Lid for an oil-filled worm gearbox, 150 a year. Origin: worm axis at the joint face; z up, mm.

- Worm: upright, put in from above, 48 across below its bearing. Bearing 80 × 18, underside at z 6; thrust 3.4 kN either way.
- Worm wheel: 128 across, 26 wide, axis along y at x 75, z −59.
- Housing: M8 at x −34 and 130, y −59 and 70. Two 6 mm dowels at x −39, y ±45; their spacing varies by 0.04. Its joint face spans about x −48 to 141, y −74 to 84, and a wall rises behind it from x 141.
- On top: a motor support, M8 at x ±16, y ±55, which covers the bearing's upper 4 mm. Two lifting springs, M8 studs 13 long at x 110, y ±47, pulling up 590 N each. A sheet shutter, M5 at x 55 and 105, y 75. A G3/8 breather at x 64, y −52.

No oil may leak past the threads.

The top must leave 4 mm of the bearing standing out, so it lies at 6 + 18 − 4 = 20 mm. A plate 20 mm thick also lets the M8 threads be 15 mm deep and blind, with 5 mm of iron below to keep oil in.

I cast it in grey iron, 190 × 152 mm, with drafted edges and 3 mm of stock on both faces. The joint face is milled first; top, bearing seat and holes follow in one set-up.

The seat is 80 mm across and 14 deep. The ring stands on a ledge 6 mm thick; 3.4 kN shears it by under 3 MPa. Below, a 50 mm hole passes the worm's 48 mm collar.

The wheel's teeth rise 5 mm above the joint, so a pocket 7 mm deep clears them by 2 and leaves 13 mm of iron. One dowel gets a round hole, the other a slot 6 wide and 7 long, which takes up the scatter. The housing screws' heads are sunk 9 mm.

CAD program (OpenSCAD, mm):

```openscad
// Gearbox lid. Drawn in the machine's coordinates: the brief's origin lies at x -150, y -118, z 1557.

$fn = 96;

DRIVE_Y = -118;  // middle of worm, worm wheel and motor
SPRING_X = -40;
SPRING_Y = [DRIVE_Y - 47, DRIVE_Y + 47];
BOX_X = [-195, -4];
BOX_Y = [-192, -34];
BOX_TOP = 1557;
WORM_X = -150;
WORM_Z = 1498;
WORM_MODULE = 3;
WHEEL_TEETH = 40;
WORM_D = 30;
WHEEL_OD = 128;
WORM_CENTRES = (WORM_D + WORM_MODULE * WHEEL_TEETH) / 2;
COUNTER_X = WORM_X + WORM_CENTRES;
WORM_BEARING_Z = 1563;
LID_X = [BOX_X[0] - 5, BOX_X[1] - 6];
LID_Y = [BOX_Y[0] + 5, BOX_Y[1] - 1];
LID_TOP = BOX_TOP + 20;
LID_SCREWS = [for (x = [-184, -20], y = [BOX_Y[0] + 15, BOX_Y[1] - 14]) [x, y]];
LID_DOWELS = [for (y = [-45, 45]) [BOX_X[0] + 6, DRIVE_Y + y]];
LANTERN_SCREWS = [for (x = [-16, 16], y = [-55, 55]) [x, y]];
BREATHER = [-86, -170];
SHUTTER_SCREWS = [for (x = [-95, -45]) [x, BOX_Y[1] - 9]];
G3_8 = 16.662;
DOWEL_PLAY = 0.5;  // each way along the slot that takes the second of two dowels
DRAFT = 1.5;
CAST_STOCK = 3;

WORM_BEARING_OD = 80;  // outside diameter
WORM_BEARING_RELIEF = 70;
WORM_COLLAR = 48;
WHEEL_POCKET = [60, 34];  // in the lid
WHEEL_POCKET_TOP = WORM_Z + WHEEL_OD / 2 + 2;
LID_THREADS = concat(
    [for (p = LANTERN_SCREWS) [WORM_X, DRIVE_Y] + p],
    [for (y = SPRING_Y) [SPRING_X, y]]
);

worm = [WORM_X, DRIVE_Y];
thick = LID_TOP - BOX_TOP;
eps = 0.01;
through = thick + eps;

// Holes that go down from the top of the lid.
module drill(points, d, depth) {
    for (p = points)
        translate([p[0], p[1], LID_TOP - depth])
            cylinder(d = d, h = depth + eps);
}

// A centred rectangle with round corners.
module oblong(size, r) {
    offset(r = r) offset(delta = -r) square(size, center = true);
}

// The outline of the slot for the second dowel: as wide as the pin, and in line with the first.
module dowel_slot(dowels, d) {
    way = dowels[1] - dowels[0];
    translate(dowels[1])
        rotate(atan2(way[1], way[0]))
            oblong([d + 2 * DOWEL_PLAY, d], d / 2 - 0.1);
}

// Parted at its top, which lies lowest in the mould.
module gearbox_lid_casting(r = 5) {
    top = LID_TOP + CAST_STOCK;
    hull()
        for (x = [LID_X[0] + r, LID_X[1] - r], y = [LID_Y[0] + r, LID_Y[1] - r])
            translate([x, y, BOX_TOP])
                cylinder(
                    r1 = r - (top - BOX_TOP) * tan(DRAFT),
                    r2 = r - (top - LID_TOP) * tan(DRAFT),
                    h = thick
                );
}

difference() {
    gearbox_lid_casting();
    drill([worm], WORM_BEARING_OD, LID_TOP - WORM_BEARING_Z);  // H7: bearing 6208
    drill([worm], WORM_BEARING_RELIEF, LID_TOP - WORM_BEARING_Z + 1);
    drill([worm], WORM_COLLAR + 2, through);
    translate([COUNTER_X, DRIVE_Y, BOX_TOP - eps])
        linear_extrude(WHEEL_POCKET_TOP - BOX_TOP + eps)
            oblong(WHEEL_POCKET, 9);
    drill(LID_SCREWS, 9, through);
    drill(LID_SCREWS, 14, 9);
    drill([LID_DOWELS[0]], 6, through);
    translate([0, 0, BOX_TOP - eps])
        linear_extrude(thick + 2 * eps)
            dowel_slot(LID_DOWELS, 6);
    drill(LID_THREADS, 8, 15);  // M8
    drill(SHUTTER_SCREWS, 5, 10);  // M5
    drill([BREATHER], G3_8, through);
}
```
